A portable instrument is held on its tripod by this one part. Heights are from the tripod plate. The tripod's 5/8-11 screw comes up the centre, as far as 15 mm. The instrument's cast base offers a flat seat at 7.5 mm, with three M3 threads on a 38 mm circle and a central recess, which is 24.1 mm across at 5 mm depth and 8.5 mm deep. The base itself stands on the plate, so the part must not touch it. A quick-release adapter may be used instead of the screw; its latch bears on a 45° cone between 52 and 48 mm across, 2.5 to 4.5 mm up. A hand on the instrument pulls on the part with up to 1.2 kN. It is used daily in wet and grit; 3,000 a year.

Daily screwing in grit would wear out an aluminium thread, so I turn the socket from stainless steel 420 and harden it to 34 HRC. The lower face is 0.5 mm above the plate, so that the tripod screw draws the base down and not this part.

The thread runs right through, 12 mm long or about five turns, and the screw's end passes on into the recess. A 24 mm spigot, 5 mm long, centres the socket. The rim is 52 mm across and 2 mm high; above it the cone runs in to a 48 mm neck, which leaves the latch room.

Three M3 screws enter from below. Each carries 400 N of the 1.2 kN, about 80 MPa. Their heads are sunk 3.5 mm, so they stay clear of the plate, and 3.5 mm of steel is left under them.

The part in OpenSCAD (millimetres):

```openscad
// Mount socket.

$fn = 96;

BASE_UNDER = 8;
// quick mount
SOCKET_D = 52;
SOCKET_THICK = 7;
SPIGOT_D = 24;
SPIGOT_LONG = 5;
SOCKET_CIRCLE = 38;
SOCKET_SEAT = BASE_UNDER - 0.5;
TRIPOD_D = 15.875;

SOCKET_Z = SOCKET_SEAT - SOCKET_THICK;
SOCKET_GRIP = 3.5;
SOCKET_CHAMFER = 0.6;
SPIGOT_CHAMFER = 0.5;
SCREW_D = 3.4;
SCREW_HEAD_D = 6.5;

eps = 0.01;

SOCKET_UNDER = [
    [TRIPOD_D / 2, SOCKET_Z],
    [SOCKET_D / 2 - SOCKET_CHAMFER, SOCKET_Z],
    [SOCKET_D / 2, SOCKET_Z + SOCKET_CHAMFER],
    [SOCKET_D / 2, SOCKET_Z + 2]
];
SOCKET_UPPER = [
    [SOCKET_D / 2 - 2, SOCKET_Z + 4],  // the adapter's latch bears on the cone
    [SOCKET_D / 2 - 2, SOCKET_SEAT],
    [SPIGOT_D / 2, SOCKET_SEAT],
    [SPIGOT_D / 2, SOCKET_SEAT + SPIGOT_LONG - SPIGOT_CHAMFER],
    [SPIGOT_D / 2 - SPIGOT_CHAMFER, SOCKET_SEAT + SPIGOT_LONG],
    [TRIPOD_D / 2, SOCKET_SEAT + SPIGOT_LONG]
];

module socket_holes() {
    for (a = [0, 120, 240])
        rotate([0, 0, a])
            translate([SOCKET_CIRCLE / 2, 0, SOCKET_Z - eps]) {
                // screws
                cylinder(d = SCREW_D, h = SOCKET_THICK + 2 * eps);
                // screw heads
                cylinder(d = SCREW_HEAD_D, h = SOCKET_THICK - SOCKET_GRIP + eps);
            }
}

module socket() {
    difference() {
        rotate_extrude()
            polygon(concat(SOCKET_UNDER, SOCKET_UPPER));
        socket_holes();
    }
}

socket();
```
